A bevel gear is wanted for the corner boxes of a drone's drive, where a long shaft turns a cross shaft at equal speed.

Datum: the crossing of the two axes, which stand at 90° to each other.

- The mate has 31 teeth, module 3, a face of 18 mm, a 20° spiral and a 20° pressure angle.
- The gear sits on a shaft with an external involute spline of module 1.25, with 24 teeth and a 20° pressure angle, which ends 40 mm from the datum.
- Behind it, at 66 mm, is a shim of 25 × 35 mm against a bearing's inner ring.
- An M12 screw with a washer, 35 mm across and 5 mm thick, clamps it from the front.
- Peak torque is 144 N m at 5,978 rpm, with oil jetted at the mesh.
- Two per aircraft make 60 a year.

Equal speeds fix 31 teeth, cut with the opposite spiral to the mate. The blank is turned from 16MnCr5 and its spline broached. The teeth are then milled, case-hardened, milled again by about 0.1 mm a flank to take out the hardening's distortion, and superfinished, which suits 60 a year without special gear tooling.

The hub is 46 mm across and bears on the shim at 66 mm. This foot is ground, because it sets the mounting distance. The front face lies at 39 mm, 1 mm beyond the shaft's end, so the washer clamps the gear and not the shaft. The face is sunk about 7 mm behind the teeth's inner ends, so the washer sits inside the gear, clear of the mate.

Between the back at 54 mm and the front face the web is 15 mm thick. The tooth force is 144 / 0.040 = 3.6 kN. The spline carries about 6 MPa if all its teeth share the torque.

CAD program (CadQuery, mm):

```python
"""Input mitre. The origin is the crossing of the axes, and the gear lies below it on z."""

import math
import cadquery as cq


def sin(degrees):
    return math.sin(math.radians(degrees))


def cos(degrees):
    return math.cos(math.radians(degrees))


def tan(degrees):
    return math.tan(math.radians(degrees))


def polar(r, angle):
    return (r * cos(angle), r * sin(angle))


def turned(outside, bore):
    """The solid between an outside and a bore, about z."""
    return cq.Workplane("XZ").polyline(outside + bore[::-1]).close().revolve(360, (0, 0, 0), (0, 1, 0))


def half_tooth(module, teeth, r, shift=0, backlash=0, pressure=20):
    """Half the angle, in radians, that an involute tooth takes at the radius r."""
    involute = lambda a: math.tan(a) - a
    pitch_r = module * teeth / 2
    thick = module * (math.pi / 2 + 2 * shift * tan(20)) - backlash
    return thick / 2 / pitch_r + involute(math.radians(pressure)) - involute(math.acos(min(1, pitch_r * cos(pressure) / r)))


def toothed(module, teeth, backlash, root=1.25, tip=1.0, count=3):
    """The outline of a spline, with a tooth toward +x."""
    radii = [module * (teeth / 2 - root + (root + tip) * k / (count - 1)) for k in range(count)]
    flank = [(r, math.degrees(half_tooth(module, teeth, r, 0, backlash))) for r in radii]
    return [polar(r, 360 * k / teeth + a) for k in range(teeth) for r, a in [(r, -a) for r, a in flank] + flank[::-1]]


class Spline:
    """An involute spline, hobbed on the shaft and broached in the hub."""

    def __init__(self, module, teeth):
        self.bore = module * (teeth - 2)
        self.hub = toothed(module, teeth, -0.02, root=1.15, tip=1.1)

    def room(self, z0, z1):
        return cq.Workplane("XY", origin=(0, 0, z0)).polyline(self.hub).close().extrude(z1 - z0)


class Bevel:
    """A spiral bevel gear on a right angle: its apex is the origin, its body lies below, and in mid face a gap points to +x. Its mate has the other hand."""

    def __init__(self, module, teeth, mate, face, spiral, pressure, shift=0.0, backlash=0.12):
        self.module, self.teeth, self.spiral, self.pressure, self.shift, self.backlash = module, teeth, spiral, pressure, shift, backlash
        self.angle, self.cone = math.degrees(math.atan2(teeth, mate)), module * math.hypot(teeth, mate) / 2
        self.tip, self.root, self.toe = module * (1 + shift), -module * (1.3 - shift), 1 - face / self.cone

    def point(self, along, height, side=0):
        """A point so far along the pitch line from the apex, above it and beside it."""
        return (along * sin(self.angle) + height * cos(self.angle), side, height * sin(self.angle) - along * cos(self.angle))

    def corner(self, share, height):
        """(radius, z) on the blank, at a share of the cone's length and a height as at the heel."""
        return self.point(self.cone * share, height * share)[::2]

    def flank(self, count):
        """One side of a gap at the heel, from root to tip, as (side, height) square to the pitch line."""
        teeth, points = self.teeth / cos(self.angle), []
        pitch_r = self.module * teeth / 2
        for k in range(count):
            height = self.root + (self.tip + 0.4 - self.root) * k / (count - 1)
            turn = (math.pi / teeth - half_tooth(self.module, teeth, pitch_r + height, self.shift, self.backlash, self.pressure)) / cos(self.angle)
            r, _, z = self.point(self.cone, height)
            x, y = r * math.cos(turn), r * math.sin(turn)
            share = self.cone / (x * sin(self.angle) - z * cos(self.angle))
            points.append((y * share, (x * cos(self.angle) + z * sin(self.angle)) * share))
        return points

    def twist(self, share):
        """How far the teeth have wound round the axis, in degrees, at a share of the cone's length."""
        return math.degrees(tan(self.spiral) / sin(self.angle) * math.log(2 * share / (1 + self.toe)))

    def gaps(self):
        flank = self.flank(9)
        sections = []
        for k in range(5):
            share = 1.03 - (1.07 - self.toe) * k / 4
            sides = [[cq.Vector(*self.point(self.cone * share, h * share, way * w * share)) for w, h in flank] for way in (1, -1)]
            ridge = cq.Vector(*self.point(self.cone * share, (self.tip + 1.5) * share))
            section = cq.Wire.assembleEdges([
                *(cq.Edge.makeSpline(s) for s in sides),
                cq.Edge.makeLine(sides[0][0], sides[1][0]),
                *(cq.Edge.makeLine(s[-1], ridge) for s in sides),
            ])
            sections.append(section.rotate(cq.Vector(0, 0, 0), cq.Vector(0, 0, 1), self.twist(share)))
        gap = cq.Solid.makeLoft(sections)
        return cq.Workplane("XY").polarArray(0, 0, 360, self.teeth).eachpoint(lambda loc: gap.moved(loc))


GEAR_SPLINE = Spline(1.25, 24)
INPUT_MITRE = Bevel(3, 31, 31, 18, -20, 20)
MITRE_FOOT = -66


def splined(outside, bore, spline):
    """A turned hub with a broached spline."""
    return turned(outside, bore).cut(spline.room(outside[0][1] - 1, outside[-1][1] + 1))


def bevel_blank(gear, spline, foot, hub, back, face):
    """Outside and bore of a bevel wheel whose hub bears on a bearing at foot; back and face are its web's two sides."""
    heel, toe = gear.corner(1, gear.root - 2), gear.corner(gear.toe, gear.tip)
    rim = heel[0] - (heel[1] - back) / tan(gear.angle)
    outside = [(hub / 2 - 4, foot), (hub / 2, foot + 4), (hub / 2, back - 1), (hub / 2 + 1, back), (rim, back), gear.corner(1, gear.tip), toe]
    bore = [(spline.bore / 2 + 0.5, foot), (spline.bore / 2, foot + 0.5), (spline.bore / 2, face), (toe[0] - 0.4 - (toe[1] - face) / tan(gear.angle), face), (toe[0] - 0.4, toe[1])]
    return outside, bore


MITRE_FACE = -39
MITRE_BLANK = bevel_blank(INPUT_MITRE, GEAR_SPLINE, MITRE_FOOT, 46, -54, MITRE_FACE)

gear = splined(*MITRE_BLANK, GEAR_SPLINE).cut(INPUT_MITRE.gaps())

result = gear
```
